Inside each clockwise propeller blade of a freight drone sits a core that forms the pivot eye and fills the middle, so that the nylon skin moulded over it stays thin. Measured from the pivot, the finished blade is 11 mm thick and 34 mm wide at the eye, 8.5 mm thick at 100 mm and about 4.5 mm at 283 mm, with a pitch that rises to 19° at 70 mm and then falls toward the tip. A bronze bush of 11.95 mm outside diameter and 10.8 mm length is to be bonded into the eye, which takes the blade's whole outward pull of about 3.6 kN at 3,719 rpm. While the skin is injected the core must stay centred in the mould; 1,800 a year, for damp air up to 40 °C.

The core is injection moulded in PA6-GF30, the skin's own material, and goes into the skin's mould still hot so that the two join well.

Its job is to keep every wall moderate. The root plate is 4 mm thick and stays 3 mm inside the blade's outline. From there a tongue follows the blade's camber and thins to 1.7 mm at 283 mm. Beyond that the blade needs no filling.

Round the eye an 18 mm boss runs through the full 11 mm, so the bush sits in one piece of material and not across a joint. The hole is moulded at 11 mm and then drilled and reamed to 12 mm, because a moulded hole would not be true enough for bonding. The pull bears on it over the bush's 10.8 mm, with 3,600 / (12 x 10.8) = 28 MPa.

Five pips of 2.4 mm along the tongue reach both faces of the blade. They touch the skin's mould and keep the core in the middle.

The model, in CadQuery:

```python
"""Blade core CW."""

import math
import cadquery as cq

BLADE_T = 11
BLADE_ROOT_R = 17
BLADE_BACK = 16.5
BLADE_ROOT_HALF = 18
BLADE_ROOT_L = 25
BLADE_BUSH_D = 12
BLADE_ROWS = (  # from the pivot: leading edge, trailing edge, pitch in degrees, thickness
    (10, 14, -14, 0, 10.4), (24, 15, -15, 0, 10.4), (45, 19, -23, 11, 10.2), (70, 25, -38, 19, 9.4), (100, 28, -44, 18, 8.5),
    (150, 28, -42, 15, 7.5), (220, 24, -36, 12, 6), (290, 19, -28, 10, 4.4), (350, 13, -21, 8, 3), (385, 8, -16, 7, 2.2), (400, 1, -12, 7, 1.6))
CORE_ROWS = (  # the blade's core, on its camber line: leading edge, trailing edge, thickness
    (10, 11, -11, 4), (24, 12, -12, 4), (45, 16, -19, 4), (70, 22, -24, 4), (100, 25, -24, 4), (150, 24, -20, 3.4), (220, 19, -12, 2.4), (283, 13, -2, 1.7))
CORE_INSET, CORE_BOSS, CORE_PIP = 3, 18, 2.4  # skin round its root, the boss of its eye, its pips
CORE_PIPS = ((95, -10), (95, 14), (175, -4), (175, 12), (250, 4))  # they centre it in the skin's mould


def polar(r, angle):
    return r * math.cos(math.radians(angle)), r * math.sin(math.radians(angle))


def eased(given):
    """Rows at even steps along the blade, eased between the given ones."""
    rates = [[(v - u) / (b[0] - a[0]) for u, v in zip(a, b)] for a, b in zip(given, given[1:])]
    slopes = [rates[0], *([2 * p * q / (p + q) if p * q > 0 else 0 for p, q in zip(a, b)] for a, b in zip(rates, rates[1:])), rates[-1]]
    rows = {}
    for x in range(given[0][0], given[-1][0] + 1, 13):
        k = max(i for i, row in enumerate(given[:-1]) if row[0] <= x)
        h = given[k + 1][0] - given[k][0]
        t = (x - given[k][0]) / h
        rows[x] = [(1 + 2 * t) * (1 - t) ** 2 * a + t * (1 - t) ** 2 * h * p + t * t * (3 - 2 * t) * b + t * t * (t - 1) * h * q
                   for a, b, p, q in zip(given[k], given[k + 1], slopes[k], slopes[k + 1])][1:]
    return rows


BLADE_STATIONS, CORE_STATIONS = eased(BLADE_ROWS), eased(CORE_ROWS)


def foil_share(x):
    """0 where the blade is an oval, at its root, and 1 where it is all aerofoil."""
    return min(max((x - BLADE_ROOT_L) / 50, 0), 1)


def camber_z(x, y):
    lead, trail, pitch, thick = BLADE_STATIONS[x]
    across = (2 * y - lead - trail) / (lead - trail)
    return y * math.tan(math.radians(pitch)) + 0.25 * foil_share(x) * thick * (1 - across ** 2)


def aerofoil(x, lead, trail, thick, nose=0, blunt=0):
    """An oval on the camber line; nose moves its thickest place forward, blunt thickens both edges."""
    points = []
    for k in range(16):
        across, up = polar(1, 90 + 22.5 * k)
        y = (lead + trail) / 2 + (lead - trail) / 2 * across
        points.append(cq.Vector(x, y, camber_z(x, y) + thick / 2 * up * (1 + nose * across + blunt * across ** 2) / (1 + nose / 4)))
    return cq.Wire.assembleEdges([cq.Edge.makeSpline(points, periodic=True, parameters=list(range(17)))])


def blade_root(thick, inset=0):
    """The flat root round the eye."""
    r, half, end = BLADE_ROOT_R - inset, BLADE_ROOT_HALF - inset, BLADE_ROOT_L - inset
    side = [polar(r, 95), (10, half), (end - 4, half), (end, half - 4)]
    flat = math.degrees(math.acos((inset - BLADE_BACK) / r))  # a flat for the gate
    upper = (
        cq.Workplane("XY")
        .moveTo(*polar(r, -flat))
        .threePointArc(polar(r, -(flat + 95) / 2), polar(r, -95))
        .polyline([(x, -y) for x, y in side[1:]] + side[::-1], includeCurrent=True)
        .threePointArc(polar(r, (flat + 95) / 2), polar(r, flat))
        .close()
        .extrude(thick / 2, taper=2)
    )
    return upper.union(upper.mirror("XY"))


def blade_body():
    """The outside of a blade that turns anticlockwise: its high edge leads toward +y. Its mass lies forward, against flutter."""
    foil = cq.Solid.makeLoft(
        [aerofoil(x, lead, trail, thick, foil_share(x) * min(0.7, 1 - 1.5 / thick)) for x, (lead, trail, _, thick) in BLADE_STATIONS.items()])
    return blade_root(BLADE_T).union(cq.Workplane(obj=foil))


def core_room():
    """The core, with its boss and pips running on through the skin."""
    foil = cq.Solid.makeLoft([aerofoil(x, *row, blunt=0.5) for x, row in CORE_STATIONS.items()])
    r, high = CORE_BOSS / 2, BLADE_T / 2 + 1
    boss = (
        cq.Workplane("XZ")
        .polyline([(0, -high), (r - 0.2, -high), (r, 0), (r - 0.2, high), (0, high)])
        .close()
        .revolve(360, (0, 0, 0), (0, 1, 0))
    )
    pips = cq.Workplane("XY").pushPoints(CORE_PIPS).circle(CORE_PIP / 2).extrude(1.5 * BLADE_T, both=True)
    return blade_root(CORE_ROWS[0][3], CORE_INSET).union(cq.Workplane(obj=foil)).union(boss).union(pips)


def make_blade_core_ccw():
    bush = cq.Workplane("XY").circle(BLADE_BUSH_D / 2).extrude(BLADE_T, both=True)
    return core_room().intersect(blade_body()).cut(bush)


result = make_blade_core_ccw().mirror("XZ")
```
